- Closes an open lane beside the cells of a battery module, so that the fan draws its air between the cells and not past them.
- Millimetres; x from the module's inboard side, z from mid-height.
- The lane's outline: lid at x 1 and z 30.2; tray wall at x 2, from z −9 down; a step in the tray at z −25.2, out to about x 12, then sloping at 45° to the floor at z −30.2; an insulating barrier at x 49.4. The sheet's bends are rounded 1 mm inside.
- Two sleeved looms, about 3 mm thick, already lie along the floor at x 28.5 and 36.5. They rise up to 6 mm above it.
- It goes in from above, before the lid. It carries no load but the fan's slight suction.
- Up to 40 °C ambient, beside warm cells.
- 8,000 a year.

Air takes the easiest way, and an open lane about 48 mm wide and 60 mm high is easier than the gaps between cells. A foam plug closes it. Foam gives way to small errors in the sheet metal and doesn't chafe the wires. It is a closed-cell neoprene foam of a flame-retardant grade, rated UL 94 HF-1 at 10 mm thick: the dam stands in the fan's draught beside lithium cells, where common foam would feed a fire. Its closed cells also keep air from seeping through.

The piece is cut from 10 mm sheet on a steel-rule die, a cheap tool that makes the whole outline in one stroke. That thickness lets it stand upright while it is bonded to the tray.

The outline follows the lane: the step and slope of the tray, the 1 mm offset where the tray's wall ends, and the barrier's face. Its corners are rounded 1 mm to match the bends.

Two notches in the lower edge, each 4 mm wide and 7 mm high, straddle the looms. They are open at the bottom, so the dam drops over wires that are already tied down. They clear the 3 mm looms by 0.5 mm a side and 1 mm above, so little air leaks through.

CAD program (OpenSCAD, mm):

```openscad
// Air dam. Shuts the lane, so that the fan draws its air through the cell blocks; it goes on over the wires, which lie in its notches.
// Drawn lying flat: x runs from the module's inboard side, y is the height from the module's mid-height, and z is the thickness.
// Material: closed-cell neoprene foam, flame-retardant, UL 94 HF-1 at 10 mm.

$fn = 96;

MODULE_H = 62.4;
CASE = 1;
TOP = MODULE_H / 2;
INSIDE = TOP - CASE;
REBATE_W = 12;  // the step in the tray, width and height
REBATE_H = 5;
TRAY_EDGE_Z = -9;
DAM_T = 10;
DAM_NOTCH = [4, 7];
BARRIER_T = 0.8;
BLOCK_GAP = 7;
BLOCK_X = 53.3;
BARRIER_X = BLOCK_X - BLOCK_GAP / 2;
SIGNAL_LANE_X = 28.5;
SWITCH_LANE_X = 36.5;

eps = 0.01;

module round_outer(r) {
    offset(r = r) offset(delta = -r) children();
}

module round_inner(r) {
    offset(r = -r) offset(delta = r) children();
}

module dam_profile() {
    roof = REBATE_H - INSIDE;
    barrier = BARRIER_X - BARRIER_T / 2;
    round_outer(CASE) round_inner(CASE)
        polygon([
            [2 * CASE, roof],
            [REBATE_W + CASE / 2, roof],
            [REBATE_W + REBATE_H + CASE / 2, -INSIDE],
            [barrier, -INSIDE],
            [barrier, INSIDE],
            [CASE, INSIDE],
            [CASE, 0],
            [2 * CASE, TRAY_EDGE_Z]
        ]);
}

module notches() {
    for (x = [SIGNAL_LANE_X, SWITCH_LANE_X])
        translate([x, -INSIDE])
            round_outer(1)
                square([DAM_NOTCH[0], 2 * DAM_NOTCH[1]], center = true);
}

module dam() {
    difference() {
        linear_extrude(DAM_T) dam_profile();
        translate([0, 0, -eps])
            linear_extrude(DAM_T + 2 * eps) notches();
    }
}

dam();
```
